On each side of a lifting slide an aluminium block guides a rod, and this plate on top of it takes the down stop. Measure from the rod's axis; the rod is 9.96 mm across.

The block's top reaches 8.5 mm inwards, 8 mm outwards, 13 mm forwards and 21 mm back to the frame. Over the last 4 mm before the frame, an ear that is screwed to it runs on outwards to 14 mm; the plate stays off this strip. Its inner front corner is cut off at 45 degrees by 6.5 mm. M2.5 holes are tapped 4.5 mm outwards and 9.7 mm forwards, and 4.5 mm inwards and 10 mm back. A pressed-in bronze bush, 12 mm outside, ends flush with the top and must not creep out.

A rubber ring, 15.4 mm outside and 10.4 mm inside, lands here at up to 0.3 m/s, with up to 170 N if this side lands alone. The block on the other side is a mirror image. Twelve plates a year.

The stop lands right over the end of a bush in soft aluminium, so a steel plate takes the blows and spreads them. It is a flat laser-cut blank of S235, 2.5 mm thick, tumbled and blackened.

The 10.6 mm hole clears the rod by 0.3 mm all round, yet covers 0.7 mm of the bush's wall and keeps the bush in. The outline follows the block's top with 1 mm corners and ends 4 mm short of the frame. At 16.5 mm wide it carries the rubber ring right out to its outer edge.

The two 2.9 mm holes take M2.5 button screws. Their 4.7 mm heads stay 0.6 mm clear of the ring. Nothing is countersunk, so the same plate turned over fits the mirrored block.

The part in FreeCAD (millimetres):

```python
"""Top plate."""

import FreeCAD as App
import Part
from FreeCAD import Vector

CLEAR = {2.5: 2.9, 3: 3.4, 4: 4.5, 5: 5.5}
SLIDE_Y = -21
BLOCK_OUT = 8
BLOCK_IN = -8.5
BLOCK_FRONT = -13
BLOCK_BEVEL = 6.5
EAR_T = 4
PLATE_T = 2.5
PLATE_BORE = 10.6
PLATE_SCREW = 2.5
PLATE_HOLES = ((4.5, -9.7), (-4.5, 10))


def hole(x, y, d, depth):
    """A hole of full diameter to depth, up from z = 0."""
    return Part.makeCylinder(d / 2, depth, Vector(x, y, 0))


CYL_BACK = -SLIDE_Y
BLOCK_NOSE = [(BLOCK_IN, CYL_BACK), (BLOCK_IN, BLOCK_FRONT + BLOCK_BEVEL), (BLOCK_IN + BLOCK_BEVEL, BLOCK_FRONT), (BLOCK_OUT, BLOCK_FRONT)]
PLATE_OUTLINE = [(x, min(y, CYL_BACK - EAR_T)) for x, y in (*BLOCK_NOSE, (BLOCK_OUT, CYL_BACK))]

points = [Vector(x, y, 0) for x, y in PLATE_OUTLINE]
plate = Part.Face(Part.makePolygon(points + points[:1])).extrude(Vector(0, 0, PLATE_T))
corners = [e for e in plate.Edges if e.BoundBox.ZLength > PLATE_T / 2]
plate = plate.makeFillet(1, corners)

holes = [hole(0, 0, PLATE_BORE, PLATE_T)]
holes += [hole(x, y, CLEAR[PLATE_SCREW], PLATE_T) for x, y in PLATE_HOLES]
plate = plate.cut(holes)

result = plate
Part.show(result)
```
